Springs in a cylinder relieve a robot's shoulder, and this rod carries their pull to the arm. Distances are in mm back from the end face of the rod eye, with the rod drawn in.
- Rod eye: M24 thread, 40 long, seating on the rod's shoulder at 0. Its flat sides are 40 apart.
- Seal for Ø40 from 9 to 13; two bronze bushes, Ø40 bore, from 18 to 68 and from 158 to 208. They stay put while the rod moves 172 out and 4 in.
- Spring piston: bore Ø24.5, from 534 to 576. The springs push it away from the eye, and an M24 nut, 21.5 high, holds it from behind. The springs surround the rod in front of the piston; the eye goes on first, then springs, piston and nut.
- Pull: 12 kN drawn in, 30 kN fully out, several times a minute.
- The rod must be kept from turning while eye and nut are tightened.
- Dusty air, no regular greasing. 300 a year.

Only tension matters here, and the threaded ends decide it. The thinnest place is the undercut behind the eye's thread, 19.6 mm across: 30 kN / 302 mm² = 99 MPa. C45 is strong enough for that, and it turns and grinds well.

The bushes ask for a hard, smooth surface that needs no grease, so the Ø40 length is ground and chromed. It is 534 mm long and ends in a shoulder at each end. The eye tightens against one, and the nut clamps the piston against the other, so neither thread has to set a position.

A 10 mm cross hole takes a bar to hold the rod while the eye is tightened. For the nut it is out of reach, as the springs then surround it: no bar may be pushed between their coils. The eye is held by its flat sides instead, and the nut's torque only screws the rod tighter into it. The hole lies 508 mm back from the eye. Even with the rod fully out it stays about 123 mm short of the nearest bush, so its edge never runs over the bronze.

CAD program (CadQuery, mm):

```python
"""Balancer rod, along z, which points to the eye. The eye's end face, from which the brief measures back, lies at z = 308."""

import math
import cadquery as cq

SHOULDER = (280, 700)  # x, z
TRUNNION = (-310, 700)
ROD_LEVER = (-188, -30)  # the balancer's pin on the lower arm
ROD_PIN = (SHOULDER[0] + ROD_LEVER[0], SHOULDER[1] + ROD_LEVER[1])
ROD_REACH = math.dist(TRUNNION, ROD_PIN)

SPRING_STEP = 8
PISTON_FACE = -250
ROD_D = 40
ROD_THREAD = 24
ROD_EYE_LENGTH = 95
ROD_END = round(ROD_REACH) - ROD_EYE_LENGTH
PISTON_START = PISTON_FACE - 18
PISTON_END = PISTON_FACE + 3 * SPRING_STEP
ROD_THREADS = ((PISTON_START - 28, PISTON_START + 4), (ROD_END + 4, ROD_END + 34))
GROOVE = (19.6, ROD_END, ROD_END + 6)  # root diameter, z from, z to
CHAMFER = 0.5


def cylinder(d, low, high):
    """A round step about z, from low to high."""
    return cq.Workplane("XY", origin=(0, 0, low)).circle(d / 2).extrude(high - low)


piston_end = cylinder(ROD_THREAD, ROD_THREADS[0][0], PISTON_END).faces("<Z").edges().chamfer(CHAMFER)
shank = cylinder(ROD_D - 0.06, PISTON_END, ROD_END).faces("<Z or >Z").edges().chamfer(CHAMFER)
groove = cylinder(*GROOVE)
eye_end = cylinder(ROD_THREAD, GROOVE[2], ROD_THREADS[1][1]).faces(">Z").edges().chamfer(CHAMFER)

# tommy bar
tommy_bar = cq.Workplane("XZ", origin=(0, 0, -200)).circle(10 / 2).extrude(ROD_D / 2, both=True)

result = shank.union(piston_end).union(groove).union(eye_end).cut(tommy_bar)
```
